- Front plate of a small four-emitter lamp: it shapes the light and closes the housing.
- Datum: its back face, on the housing's front, which is 32.4 × 14 mm with round ends.
- Emitters on a 6.1 × 4.9 mm grid about the centre. Their domes are 3.2 mm across and rise 1 mm past the datum; their square bases stay 0.6 mm behind it.
- One row of two must flood more than 100°, spilling over its long side. The other row should reach further ahead, with less spill over its own long side.
- Housing bores, 4 mm across and 3 mm deep, lie 26.6 mm apart. An M2 screw comes up each from behind and ends level with the datum.
- The front should show no screws and take light knocks.
- 800 a year.

The screws end level with the back face, so the thread has to reach down to meet them. Two bosses, 3.85 mm across and 2.8 mm long, do that and also locate the plate in the housing's bores. They are tapped from behind. The drill stops 1 mm short of the front, which stays closed.

I mill it from 6061-T6. The cones are masked from the black anodising and stay bright, so no separate mirror is needed.

The plate is 3.5 mm thick. Each emitter has a 4.3 mm hole, 0.55 mm clear of its dome all round. The far-reaching row opens at 82° to a mouth of 8.6 mm, which leaves a steeper wall along its own long side; toward the middle the flood cones cut that wall away. The flood row opens at 118° to 15.2 mm, which is wider than the plate, so those cones run out through the long edge and let light spill that way. The front rim has a 0.3 mm chamfer.

The model, in CadQuery:

```python
"""Reflector. Its back lies on z = 0; two bosses locate it in the housing."""

import cadquery as cq

CORNERS = [(-1, -1), (1, -1), (1, 1), (-1, 1)]  # signs of x and y, a pair for each emitter
M2 = 2
POST_DRILL_D = 1.6
LAMP_L = 32.4
LAMP_W = 14
REFLECTOR_T = 3.5
REFLECTOR_EDGE = 0.3
LAMP_SCREWS = 26.6
LAMP_BOSS_D = 3.85
LAMP_BOSS_L = 2.8
LAMP_TAP_L, LAMP_DRILL_L = 4.5, 5.3
LED_PITCH = (6.1, 4.9)
LED_HOLE_D = 4.3
FLOOD_CONE, SPOT_CONE = (15.2, 118), (8.6, 82)  # mouth and angle
LEDS = [(sx * LED_PITCH[0] / 2, sy * LED_PITCH[1] / 2) for sx, sy in CORNERS]
SCREWS = [(-LAMP_SCREWS / 2, 0), (LAMP_SCREWS / 2, 0)]

back = cq.Workplane("XY")
boss_ends = back.workplane(offset=-LAMP_BOSS_L)
front = back.workplane(offset=REFLECTOR_T)

reflector = (
    cq.Workplane("XY")
    .slot2D(LAMP_L, LAMP_W)
    .extrude(REFLECTOR_T)
    .faces(">Z")
    .edges()
    .chamfer(REFLECTOR_EDGE)
    .copyWorkplane(back)
    .pushPoints(SCREWS)
    .circle(LAMP_BOSS_D / 2)
    .extrude(-LAMP_BOSS_L)
    .copyWorkplane(boss_ends)
    .pushPoints(SCREWS)
    .circle(M2 / 2)
    .cutBlind(LAMP_TAP_L)
    .copyWorkplane(boss_ends)
    .pushPoints(SCREWS)
    .circle(POST_DRILL_D / 2)
    .cutBlind(LAMP_DRILL_L)
)
for x, y in LEDS:
    mouth, angle = SPOT_CONE if y > 0 else FLOOD_CONE
    reflector = (
        reflector.copyWorkplane(front)
        .pushPoints([(x, y)])
        .cskHole(LED_HOLE_D, mouth, angle, depth=REFLECTOR_T + 2)
    )

result = reflector
```
